- Shows the helmsman the light of a small lamp that is soldered to the board inside an autopilot's control box.
- The box's outer face lies 12.5 mm above the board, and its wall is 2.5 mm thick.
- The wall has a 3.3 mm hole, with a counterbore 4.7 mm across and 0.8 deep from outside.
- The lamp sits on the hole's axis. Keep the first 1.5 mm above the board free for it.
- The light must be seen from the side as well as from straight ahead.
- Sun, salt spray and waves reach the outside, and no water may pass.
- One a box, 5,000 a year.

A plain window in the face would sit 8.5 mm above the lamp and catch little of its light. I carry the light up in a rod, so window and light guide are one moulding. Acrylic is clear, takes a dark red tint and stands sunlight.

The stem is 3.1 mm across and 9.7 long. It ends 2 mm above the board, just over the lamp. One degree of draft narrows it to about 2.8 mm at the tip, so it leaves the mould and finds the hole easily.

The head is 4.5 mm across and 1.4 thick. It sits in the counterbore, where glue round it seals the hole, and stands 0.6 mm proud. Its edge is rounded by 0.6 mm, so light also leaves sideways. The mould parts under the head, where the gate's mark is hidden.

CAD program (build123d, mm):

```python
"""Lamp lens. Its head's underside lies on z = 0, the counterbore's floor, 11.7 above the board; z points out of the box."""

from math import radians, tan
from build123d import *

DRAFT = 1
LENS_D = 4.5
LENS_SEAT = 0.8
LENS_STEM_D = 3.1
LENS_L = 10.5


def lean(length, angle=DRAFT):
    """How far a drafted wall moves over this length."""
    return length * tan(radians(angle))


def peg(d, start, end, draft=0.0):
    """A round boss or core pin, d across at its start and tapering toward its end."""
    plane = Plane((0, 0, start), (1, 0, 0), (0, 0, 1 if end > start else -1))
    length = abs(end - start)
    return Solid.make_cone(d / 2, d / 2 - lean(length, draft), length, plane) if draft else Solid.make_cylinder(d / 2, length, plane)


with BuildPart() as lens:
    add(peg(LENS_D, 0, LENS_SEAT + 0.6))
    fillet(lens.edges().sort_by(Axis.Z)[-1], 0.6)
    add(peg(LENS_STEM_D, 0, -LENS_L + LENS_SEAT, DRAFT))

result = lens.part
```
